Design the deck between a heater's hot-air tunnel and its wiring space. From the floor at the front centre, its underside is z = 408, between sides at y = ±171.5, x = 14.5–630. Nine 0.52 kg elements (330 °C) hang at 28 mm pitch from M12 bushes at x = 55 and 415. Fixings (x, y): liners (43/234/429, ±151), rear panel (623, −102/56/155), control panel (603, −150/−20/150), baffle (524, 0). M4 cover screws enter the sides at z = 416, x = 30/220/410/600. In front, the outlet's grille lies against the deck up to z = 428, and the cover's lip, underside z = 430, ends at x = 13.5. On top: rails with fixings 90 apart, centred (494, −81) crosswise and (514, 70) lengthwise; M5 earths (456, 125), (540, 148); M8 capacitor (562, −21). Sensing the air below: 16 mm caps (241, −14), (457, 14), M3 screws 30 apart lengthwise; a 6 × 90 bulb (195, 18), 35° off crosswise, clamp screws 48 apart; a thermostat stem (586, 20). Yearly: 600.

Heat chooses the coating. The elements could bring the deck to about 230 °C at worst, an estimate to be tested, and zinc peels above 200 °C. I use 1.21 mm aluminised steel, laser cut and folded, with no paint.

Both sides turn up 18 mm. These rims stiffen the long edges and hold self-clinching nuts for the cover's screws. The nuts sit close to the bend, so pressing them needs a trial. The front edge turns up as well. The elements hang from the flat sheet between the liners. Each row of bushes carries half their weight, 23 N. Taken at the middle of the 302 mm between rivets, by a strip only 100 mm wide less one bush hole, that gives 23 × 302 / 4 / (87.5 × 1.21² / 6) = 81 MPa; mild steel yields at 140 MPa or more.

Bush holes are 12.5 mm. The bulb lies in a slot 5 mm wide, too narrow for it to fall through, with its underside open to the tunnel air. The switch caps pass through 16.5 mm holes for the same reason. A 26 × 10 mm slot lets the thermostat's stem hang in the inlet air and be drawn back out.

The model, in FreeCAD:

```python
"""Deck."""

import math

import FreeCAD as App
import Part
from FreeCAD import Vector

T, THIN, THICK = 1.21, 0.91, 1.52  # sheet gauges; bends have an inside radius of one thickness
RIVET_HOLE = 3.4
RIVET_SLACK = 3.8
CLINCH = {3: 4.2, 4: 5.4}  # self-clinching nuts: shank and hole
LENGTH = 630
HALF = 174
COVER_PLAY = 0.4
SIDE_Y = HALF - T - COVER_PLAY  # outer face of a side panel
IN_Y = SIDE_Y - THIN  # its inner face
BROW_Z = 430
COVER_SCREW_X, COVER_SCREW_Z = (30, 220, 410, 600), 416
FRONT_X = 14.5
FLOOR_END = 535
DECK_Z = 408
DECK_RIM = 18
DECK_TOP = DECK_Z + T
ELEMENTS = 9
ELEMENT_PITCH = 28
ELEMENT_X = 55
LEGS = 10
LEG_PITCH = 40
BUSH = 12
ELEMENT_SPAN = (LEGS - 1) * LEG_PITCH
PANEL_X, PANEL_SCREW_X = 612, 603
RAIL_HOLES = 90
STEM_AT = 24
BULB_L = 90
BULB_SLOT = 5
CLAMP_HOLES = 48
DISC_HOLES = 30
DISC_CAP = 16
BOTH = (-1, 1)


def pair(place, apart, turn=0):
    """Two points about a place, on a line turned from the x axis."""
    x, y = place
    a = math.radians(turn)
    return [(x + s * apart / 2 * math.cos(a), y + s * apart / 2 * math.sin(a)) for s in BOTH]


HEATERS = [(ELEMENT_X, (k - ELEMENTS // 2) * ELEMENT_PITCH) for k in range(ELEMENTS)]
BUSHES = [(x + dx, y) for x, y in HEATERS for dx in (0, ELEMENT_SPAN)]
GEAR_RAIL, TERMINAL_RAIL = (494, -81), (514, 70)
CUT_OUT, RUN_ON = (241, -ELEMENT_PITCH / 2), (457, ELEMENT_PITCH / 2)  # each in a lane between two elements
BULB, BULB_TURN = (195, 18), -35
CAPACITOR, STEM = (562, -21), (PANEL_X - THICK - STEM_AT, 20)
EARTHS = [(456, 125), (540, 148)]  # supply, bonds
REAR_DECK = [(623, y) for y in (-102, 56, 155)]
LINER_DECK = [(x, s * 151) for s in BOTH for x in (43, 234, 429)]
BAFFLE_DECK = [(FLOOR_END - 11, 0)]
PANEL_DECK = [(PANEL_SCREW_X, y) for y in (-150, -20, 150)]
RAIL_DECK = pair(GEAR_RAIL, RAIL_HOLES, 90) + pair(TERMINAL_RAIL, RAIL_HOLES)
DECK_SEATS = pair(CUT_OUT, DISC_HOLES) + pair(RUN_ON, DISC_HOLES) + pair(BULB, CLAMP_HOLES, BULB_TURN)


def clear(t):
    """How far a flange stops short of a corner, for relief."""
    return 2 * t + 0.5


def section(corners):
    """Face within square corners, each a point and the radius that rounds it."""
    bends = []
    for i, (point, radius) in enumerate(corners):
        back = (corners[i - 1][0] - point).normalize()
        onward = (corners[(i + 1) % len(corners)][0] - point).normalize()
        middle = point + (back + onward) * (radius * (1 - math.sqrt(0.5)))
        bends.append((point + back * radius, middle, point + onward * radius))
    edges = []
    for i, (start, middle, end) in enumerate(bends):
        edges.append(Part.LineSegment(bends[i - 1][2], start).toShape())
        if corners[i][1]:
            edges.append(Part.Arc(start, middle, end).toShape())
    return Part.Face(Part.Wire(edges))


def slot(place, length, width, turn=0):
    """Cutter for a round-ended slot through the floor, length over the ends."""
    r = width / 2
    x = length / 2 - r
    outline = [
        Part.LineSegment(Vector(-x, -r, 0), Vector(x, -r, 0)),
        Part.Arc(Vector(x, -r, 0), Vector(x + r, 0, 0), Vector(x, r, 0)),
        Part.LineSegment(Vector(x, r, 0), Vector(-x, r, 0)),
        Part.Arc(Vector(-x, r, 0), Vector(-x - r, 0, 0), Vector(-x, -r, 0)),
    ]
    cutter = Part.Face(Part.Wire([g.toShape() for g in outline])).extrude(Vector(0, 0, T + 2))
    cutter.Placement = App.Placement(
        Vector(place[0], place[1], DECK_Z - 1), App.Rotation(Vector(0, 0, 1), turn)
    )
    return cutter


top, wide = DECK_Z + DECK_RIM, IN_Y - clear(T)

# floor with its two side rims
x = FRONT_X + clear(T)
channel = section([
    (Vector(x, -IN_Y, top), 0),
    (Vector(x, -IN_Y, DECK_Z), 2 * T),
    (Vector(x, IN_Y, DECK_Z), 2 * T),
    (Vector(x, IN_Y, top), 0),
    (Vector(x, IN_Y - T, top), 0),
    (Vector(x, IN_Y - T, DECK_TOP), T),
    (Vector(x, -IN_Y + T, DECK_TOP), T),
    (Vector(x, -IN_Y + T, top), 0),
]).extrude(Vector(LENGTH - x, 0, 0))

# front flange
front = section([
    (Vector(FRONT_X, -wide, BROW_Z + 2), 0),
    (Vector(FRONT_X, -wide, DECK_Z), 2 * T),
    (Vector(ELEMENT_X, -wide, DECK_Z), 0),
    (Vector(ELEMENT_X, -wide, DECK_TOP), 0),
    (Vector(FRONT_X + T, -wide, DECK_TOP), T),
    (Vector(FRONT_X + T, -wide, BROW_Z + 2), 0),
]).extrude(Vector(0, 2 * wide, 0))

skirt_screws = [
    Part.makeCylinder(CLINCH[4] / 2, 2 * HALF, Vector(x, -HALF, COVER_SCREW_Z), Vector(0, 1, 0))
    for x in COVER_SCREW_X
]

holes = [
    Part.makeCylinder(diameter / 2, T + 2, Vector(x, y, DECK_Z - 1))
    for points, diameter in (
        (BUSHES, BUSH + 0.5),
        (RAIL_DECK, RIVET_HOLE),
        (LINER_DECK + REAR_DECK + PANEL_DECK + BAFFLE_DECK, RIVET_SLACK),
        (DECK_SEATS, CLINCH[3]),
        (EARTHS, 5),
        ([CAPACITOR], 8.5),
        ([CUT_OUT, RUN_ON], DISC_CAP + 0.5),
    )
    for x, y in points
]

slots = [
    slot(BULB, BULB_L + 1, BULB_SLOT, 90 + BULB_TURN),
    slot((STEM[0] - 8, STEM[1]), 26, 10),  # the thermostat's stem hangs in the inlet air, and draws back in this slot
]

deck = channel.fuse(front).removeSplitter().cut(skirt_screws + holes + slots).removeSplitter()

result = deck
Part.show(result)
```
